Rotor shaft of a servo motor with brake and encoder. In mm; z runs rearward from the motor's flange face.

- Output: 19 k6, z = -40 to 0; key 6 x 6 x 32 centred at z = -20; M6 centre hole to DIN 332.
- Front bearing, bore 20: z = 11.5 to 25.5.
- Rotor core, bore 21, bonded: z = 39 to 140; key 3 x 3 x 96 centred at z = 89.5.
- Aluminium brake hub, bore 18 H7, pressed on: z = 168 to 202; 6 N m.
- Rear bearing, bore 17: z = 203 to 215, a 1 mm shim on each side, then a DIN 471 circlip 17 x 1.
- Encoder: taper 1:10, Ø9.25 at z = 219, drawn in by an M5 screw whose tip is at z = 197.
- Loads: 500 N across at z = -20; 12 N m peak; 4500 rpm.
- Core, hub and bearings must slide on from the ends.
- 12,000 a year.

Everything slides on from an end, so the diameters fall both ways from one 25 mm collar between z = 25.5 and 39. Its front face stops the front bearing, its rear face the core.

C45 bar is turned, its keyways milled and its seats ground. Belt pull bends the shaft by 500 N x 38.5 mm = 19 N m at the bearing's middle, 25 MPa on 20 mm. Through the output keyway, counted as a round bar of 15.5 mm, 12 N m gives 16 MPa of shear. The fits set the sizes, not strength.

The output end is ground to 19.01 mm, within k6, and the bearing seats 0.01 over their bores. The core seat is 20.94 mm, which leaves room for adhesive. The hub seat is 18.07, because aluminium loosens on steel as it warms. A shoulder at z = 168 stops the hub.

Just inside the hub's rear end the shaft tapers down to 17.01 mm, so the first shim rests on the hub's end.

The model, in CadQuery:

```python
"""Shaft."""

import math
import cadquery as cq

STACK_AT = 37.5
HOUSING_AT = 141.5
PILOT_DEPTH = 3
PITCH = {2.5: 0.45, 3: 0.5, 4: 0.7, 5: 0.8, 6: 1}
FRONT_BEARING = (20, 47, 14, 28.6)  # 6204
REAR_BEARING = (17, 40, 12, 24.4)  # 6203
FRONT_BEARING_AT = 11.5
REAR_BEARING_AT = 203
REAR_BEARING_END = REAR_BEARING_AT + REAR_BEARING[2]
SHIM_T = 1
SHAFT_CLIP = dict(t=1, lug=3.8, b=2.3, hole=1.7, wide=3.4, groove=16.2, slot=1.1, gap=3.3)  # DIN 471 17 x 1
CORE_AT = STACK_AT + PILOT_DEPTH
CORE_END = HOUSING_AT - PILOT_DEPTH
SHAFT_D = 19
SHAFT_FIT = 0.01
SHAFT_END_L = 40
KEY_W, KEY_L, KEY_DEPTH, KEY_AT = 6, 32, 3.5, -20
CENTRE_SINK_D, CENTRE_BORE_D, CENTRE_BORE_L, CENTRE_THREAD = 9.6, 6.4, 5, 16
BEARING_FIT = 0.01  # k5
COLLAR_D = 25
CORE_SEAT_D = 21
CORE_PLAY = 0.06  # filled by the retaining compound
CORE_KEY_W, CORE_KEY_L, CORE_KEY_DEPTH = 3, 96, 1.8
CORE_KEY_AT = (CORE_AT + CORE_END) / 2
CORE_KEY_FLOOR = (CORE_SEAT_D - CORE_PLAY) / 2 - CORE_KEY_DEPTH
NECK_D = 20.5
HUB_SEAT_D = 18
HUB_FIT = 0.07  # H7/z6, so that the aluminium hub still grips when hot
SHAFT_REAR = 219
TAPER_D, TAPER_L = 9.25, 11  # encoder taper 1:10
ENCODER_THREAD_END = 194
DISC_T = 1.5
POLE_FACE_AT = 173.5
BRAKE_GAP = 0.2
ARMATURE_T = 2.7
DIAPHRAGM_T = 0.6
HUB_FLANGE_T = 2
ARMATURE_AT = POLE_FACE_AT - ARMATURE_T
DIAPHRAGM_AT = ARMATURE_AT - BRAKE_GAP - DIAPHRAGM_T
HUB_AT = DIAPHRAGM_AT - HUB_FLANGE_T
HUB_END = REAR_BEARING_AT - SHIM_T
SHAFT_CLIP_AT = REAR_BEARING_END + SHIM_T


def slope(angle):
    return math.tan(math.radians(angle))


def spun(section):
    """A solid of revolution about z, from corners (radius, z)."""
    return cq.Workplane("XZ").polyline(section).close().revolve(360, (0, 0, 0), (0, 1, 0))


def blind_depth(d, depth):
    """To the point of the drill, which goes three pitches further than the tap."""
    return depth + 3 * PITCH[d] + (d - PITCH[d]) / 2 * slope(20)


def tapped(d, mouth, depth):
    """A blind tapped hole from z = mouth; depth is signed."""
    way, core = math.copysign(1, depth), (d - PITCH[d]) / 2
    end, tip = mouth + depth, mouth + way * blind_depth(d, abs(depth))
    return spun([(0, mouth), (d / 2, mouth), (d / 2, end), (core, end), (core, tip - way * core * slope(20)), (0, tip)])


def shaft_outline():
    """Corners (radius, station) of the shaft's outside: the ground front seats, the turned middle, the ground rear seats."""
    end, front, rear = (SHAFT_D + SHAFT_FIT) / 2, (FRONT_BEARING[0] + BEARING_FIT) / 2, (REAR_BEARING[0] + BEARING_FIT) / 2
    collar, seat, neck, hub = COLLAR_D / 2, (CORE_SEAT_D - CORE_PLAY) / 2, NECK_D / 2, (HUB_SEAT_D + HUB_FIT) / 2
    shoulder, core, core_end = FRONT_BEARING_AT + FRONT_BEARING[2], CORE_AT - DISC_T, CORE_END + DISC_T + 1
    return ([(end - 1, -SHAFT_END_L), (end, 1 - SHAFT_END_L), (end, 0), (front - 0.2, 0), (front, 0.5), (front, shoulder)],
            [(collar, shoulder), (collar, core), (seat, core), (seat, core_end), (neck, core_end + 1.5), (neck, HUB_AT)],
            [(hub, HUB_AT), (hub, HUB_END - 2.5), (rear, HUB_END - 0.5), (rear, SHAFT_REAR - 0.5), (rear - 0.5, SHAFT_REAR)])


def encoder_taper(mouth, length):
    return spun([(0, mouth), (TAPER_D / 2, mouth), (TAPER_D / 2 - length / 20, mouth - length), (0, mouth - length)])


nose, bore = -SHAFT_END_L, CENTRE_BORE_D / 2
front_seats, middle, rear_seats = shaft_outline()
clip_groove = (
    cq.Workplane("XY", origin=(0, 0, SHAFT_CLIP_AT + SHAFT_CLIP["t"] - SHAFT_CLIP["slot"]))
    .circle(REAR_BEARING[0])
    .circle(SHAFT_CLIP["groove"] / 2)
    .extrude(SHAFT_CLIP["slot"])
)
part = (
    spun([(0, nose), *front_seats, *middle, *rear_seats, (0, SHAFT_REAR)])
    .cut(clip_groove)
    .cut(spun([(0, nose), (CENTRE_SINK_D / 2, nose), (bore, nose + (CENTRE_SINK_D / 2 - bore) / slope(30)), (bore, nose + CENTRE_BORE_L), (0, nose + CENTRE_BORE_L + bore * slope(20))]))
    .cut(tapped(6, nose, CENTRE_THREAD))
    .cut(encoder_taper(SHAFT_REAR, TAPER_L + 1))
    .cut(tapped(5, SHAFT_REAR, ENCODER_THREAD_END - SHAFT_REAR))
)
for floor, station, length, width in ((SHAFT_D / 2 - KEY_DEPTH, KEY_AT, KEY_L, KEY_W), (CORE_KEY_FLOOR, CORE_KEY_AT, CORE_KEY_L, CORE_KEY_W)):
    keyway = cq.Workplane(cq.Plane((0, floor, station), (0, 0, 1), (0, 1, 0))).slot2D(length, width).extrude(width)
    part = part.cut(keyway)

result = part
```
